The open outer side of a toy car's wheel needs a spoked centre that also clamps the wheel's two flanges together. Distances run outward from the wheel's middle plane. Four 2.3 mm tapping screws come through both flanges on a 30 mm circle and end at 6 mm. Round them the outer flange has sockets 5 mm across, with their floors at 1 mm. The flange is a cup 42 mm across inside, and its rim is at 17.6 mm. One 2.6 mm screw with a 4.9 mm head, seated at 3.1 mm on the axis, holds the wheel on the car and must be reached from outside with the centre in place. A wall may push on the face with 60 N. At four a car, that makes 400,000 a year.

The visible face and the clamping are one job here, so a single ABS moulding does both and no extra nuts or bosses are needed.

Four posts run from the face down into the flange's sockets. They are 5 mm thick at the root and 4.7 at the tip, so they draw from the mould and enter easily. The screws bite 5 mm into them. The pilot holes run the full length of the posts, which avoids solid roots. Faint sink marks can still show on the face: the posts' walls are 1.7 mm thick at the root, and the face over them is 1.5 to 2.4 mm, where the usual limit is 60% of the face. The mould needs a fine texture on the ring to hide them. A 60 N push puts 15 N on each post, about 1 MPa.

The ring is 41 mm across, at least 0.5 mm a side inside the cup, and stands 0.4 mm proud of its rim. Five pairs of slim spokes join it to a small hub, whose 6.4 mm hole passes the wheel screw's head and a screwdriver.

The part in FreeCAD (millimetres):

```python
"""Wheel centre."""

import math
import FreeCAD as App
import Part
from FreeCAD import Vector

PILOT = 1.85
BOSS_D = 5
WHEEL_WALL = 1
WHEEL_SCREW_CIRCLE = 15
CENTRE_R, CENTRE_BACK, CENTRE_TOP, SPOKES = 20.5, 15.2, 18, 5

Z = Vector(0, 0, 1)


def polar(r, angle):
    return r * math.cos(math.radians(angle)), r * math.sin(math.radians(angle))


def post(x, y, z0, z1, d, draft):
    """A round boss or core pin, d across at z0 and narrowing toward z1."""
    h = abs(z1 - z0)
    return Part.makeCone(d / 2, d / 2 - h * math.tan(math.radians(draft)), h, Vector(x, y, z0), Vector(0, 0, z1 - z0))


def pilot(x, y, z0, z1):
    """The hole that a tapping screw enters at z0."""
    return post(x, y, z0, z1, PILOT, 0.6)


def turned(points):
    """A half section of (radius, z), revolved about z."""
    wire = Part.makePolygon([Vector(r, 0, z) for r, z in points + points[:1]])
    return Part.Face(wire).revolve(Vector(0, 0, 0), Z, 360)


def wheel_screws():
    return [polar(WHEEL_SCREW_CIRCLE, 45 + 90 * k) for k in range(4)]


r, top, face = CENTRE_R, CENTRE_TOP, CENTRE_BACK
rim = turned([(12.4, face), (r, face), (r, top), (r - 1.6, top), (r - 2, top - 1), (r - 3.6, top - 1), (r - 3.9, top - 0.4), (r - 5, top - 0.4), (r - 5.6, top - 1.3), (12.4, top - 1.3)])
hub = turned([(3.2, face), (5.4, face), (5.2, top), (3.2, top)])

spokes = []
for k in range(SPOKES):
    for y, angle in [(1.9, 9), (-1.9, -9)]:
        spoke = Part.makeBox(11.4, 1.5, 2.2, Vector(-11.4 / 2, -1.5 / 2, face))
        spoke.rotate(Vector(0, 0, 0), Z, angle)
        spoke.translate(Vector(10, y, 0))
        spoke.rotate(Vector(0, 0, 0), Z, k * 360 / SPOKES)
        spokes.append(spoke)

bosses = [post(x, y, face, WHEEL_WALL, BOSS_D, 0.6) for x, y in wheel_screws()]
centre = rim.multiFuse([hub] + spokes + bosses).removeSplitter()
centre = centre.cut([pilot(x, y, WHEEL_WALL, face) for x, y in wheel_screws()])

result = centre
Part.show(result)
```
